Two hundred a year, two per robot. A track's idler axle is held in a sliding block, and this part guides the block and stiffens the side plate round the axle's slot.

Take the idler axis as datum, on the side plate's inner face: x rearwards, y up, z inwards. The block travels from x = -11 to +14. It has a tongue 18 wide, 26 long and 2.5 high that faces the plate; the block behind it is 32 wide. The nose's cross member is a steel channel, 73 high inside and reaching back to x = -19, with its end 1 mm short of the plate. Its web's inner face is at x = -42.5. Two M6 screws come through the plate at (-31, ±24), and nobody can hold a nut there.

A blow on the track puts 1 kN lengthwise on the idler, 58 mm outboard of the datum face. Expect grit and water.

The blow makes 58 N m that tries to bend the plate at its slot, so I back it with a channel, open inwards. It goes inside the cross member and is welded to it, which carries the moment into the nose. It is 72.4 ±0.3 mm high, since the full 73 mm of the space would leave nothing for the tolerance of two bent channels. At its largest, 72.7 mm, it still enters a cross member that is bent 0.3 mm tight; the welds bridge the gap, nominally 0.3 mm a side.

It is bent from 3 mm S235 and is 76 mm long. The flanges are 36 mm deep as far back as the axle and taper to 18 at the rear. With the block fully back they are 29 mm deep. Alone, the two give 2 x 3 x 29² / 6 = 841 mm³, or 69 MPa.

The base has a slot 18.6 x 53 mm: 0.3 mm a side for the tongue, and 1 mm beyond each end of its travel. The 2.5 mm tongue stays inside the 3 mm base, so the block bears on the steel round the slot. That face is masked from the paint and oiled, so that it neither creeps under the clamped block nor rusts to it. Two 8.7 mm holes take M6 clinch nuts; they are near the bends, so they are drilled after bending.

CAD program (CadQuery, mm):

```python
"""Tug guide. A channel that doubles the side plate round the idler's slot, welded into the cross member's end. The idler's axis is z."""

import cadquery as cq

SIDES = (-1, 1)  # left, right
STOUT = 2.5
CLINCH_D = 8.7
IDLER_AT = (-592, 153)
PLATE_NOSE_X = -637
RETRACT, ADVANCE = 14, 11  # travel of the idler, to the rear and to the front
CROSS_HIGH = 78
CROSS_SCREW = (14, 24)
GUIDE_THICK, GUIDE_LONG, GUIDE_FLANGES = 3, 76, (36, 18)
GUIDE_GAP = 0.3  # a side, inside the cross member, for the tolerance of two bent channels
TUG_TONGUE = (26, 18, GUIDE_THICK - 0.5)
GUIDE_FRONT = PLATE_NOSE_X + 2 * STOUT - IDLER_AT[0]  # from the idler
GUIDE_NUTS = [(PLATE_NOSE_X + CROSS_SCREW[0] - IDLER_AT[0], k * CROSS_SCREW[1]) for k in SIDES]

half, rear, (deep, shallow) = CROSS_HIGH / 2 - STOUT - GUIDE_GAP, GUIDE_FRONT + GUIDE_LONG, GUIDE_FLANGES

guide = (
    cq.Workplane("XY", origin=(GUIDE_FRONT, 0, 0))
    .box(GUIDE_LONG, 2 * half, deep, centered=(False, True, False))
    .edges("|X and <Z")
    .fillet(2 * GUIDE_THICK)
    .faces("<X or >X or >Z")
    .shell(-GUIDE_THICK)
)

flange_slope = (
    cq.Workplane("XZ")
    .polyline([(0, deep), (rear, shallow), (rear, deep)])
    .close()
    .extrude(half, both=True)
)
tongue_slot = (
    cq.Workplane("XY")
    .center((RETRACT - ADVANCE) / 2, 0)
    .slot2D(TUG_TONGUE[0] + RETRACT + ADVANCE + 2, TUG_TONGUE[1] + 0.6)
    .extrude(GUIDE_THICK)
)
nut_holes = cq.Workplane("XY").pushPoints(GUIDE_NUTS).circle(CLINCH_D / 2).extrude(GUIDE_THICK)

result = guide.cut(flange_slope).cut(tongue_slot).cut(nut_holes)
```
